- One of four corner feet under the sheet cabinet of a floor-standing machine of up to 350 kg.
- Datum: the inside corner of the cabinet's two walls, at ground level. The front corners have an inside bend radius of 6 mm.
- The floor plate's underside is 40 mm up and needs support away from the walls' corner.
- A levelling screw M12 stands 26 mm from both walls. Its nut, 36 mm high and 19 across flats, fits between foot and floor plate.
- An M12 anchor bolt with a 24 mm washer goes down 48 mm from both walls, through a hole in the floor plate.
- The opening for truck forks starts 111.5 mm from the corner; keep out of it.
- Load: if the machine rocks on two feet, 350 x 9.81 / 2 = 1717 N each.
- Indoors, on workshop floors. 4,800 a year.

Each foot has to carry 1717 N, hold a levelling nut and take an anchor bolt, all in a low corner. A laser-cut blank of 4 mm S235 with two folded tabs does this without a separate spacer. It is welded in and coated with the cabinet.

- **4 mm plate.** With the 36 mm nut on top it fills the 40 mm under the floor plate exactly, so the nut also supports the floor plate.
- **Two tabs, 20 mm wide and 40 mm high.** They stand against the walls, at the two ends of the foot, and hold up the floor plate there. If they alone took the load, 1717 / (2 x 20 x 4) gives 11 N/mm².
- **Corner cut off by 8 mm.** It clears the 6 mm bend radius of the walls.
- **Sloping inner edge.** It runs 13.8 mm from the anchor's centre, so the washer's 12 mm radius lies fully on the plate.
- **Two 13.5 mm holes** pass the M12 screw and bolt.

The part in CadQuery (millimetres):

```python
"""Foot. Origin: in the cabinet's corner. Two tabs stand up under the floor plate."""

import cadquery as cq

CLEARANCE = {4: 4.5, 5: 5.5, 6: 6.6, 8: 9, 10: 11, 12: 13.5}  # ISO 273 holes
CAB_W = 965
WALL = 3
FOOT_X, FOOT_H, FOOT_TAB, FOOT_T = 368, 40, 20, 4
ANCHOR = 48
LEVELLER = 26
ROOM_X = CAB_W / 2 - WALL


def bent_angle(plane, start, end, leg, t):
    """The section of sheet with one square bend."""
    return (
        plane.moveTo(start, 0)
        .lineTo(end - 2 * t, 0)
        .tangentArcPoint((end, 2 * t), relative=False)
        .lineTo(end, leg)
        .lineTo(end - t, leg)
        .lineTo(end - t, 2 * t)
        .tangentArcPoint((end - 2 * t, t), relative=False)
        .lineTo(start, t)
        .close()
    )


size, t, w = ROOM_X - FOOT_X, FOOT_T, FOOT_TAB
flat = size - 4 * t

plate = (
    cq.Workplane("XY")
    .polyline([(8, 0), (flat, 0), (flat, w), (w, flat), (0, flat), (0, 8)])
    .close()
    .extrude(t)
)
tab_x = bent_angle(cq.Workplane("XZ", origin=(0, w, 0)), flat, size, FOOT_H, t).extrude(w)
tab_y = bent_angle(cq.Workplane("YZ"), flat, size, FOOT_H, t).extrude(w)
holes = (
    cq.Workplane("XY")
    .pushPoints([(ANCHOR, ANCHOR), (LEVELLER, LEVELLER)])
    .circle(CLEARANCE[12] / 2)
    .extrude(t)
)  # for an anchor bolt and the levelling screw

result = plate.union(tab_x).union(tab_y).cut(holes)
```
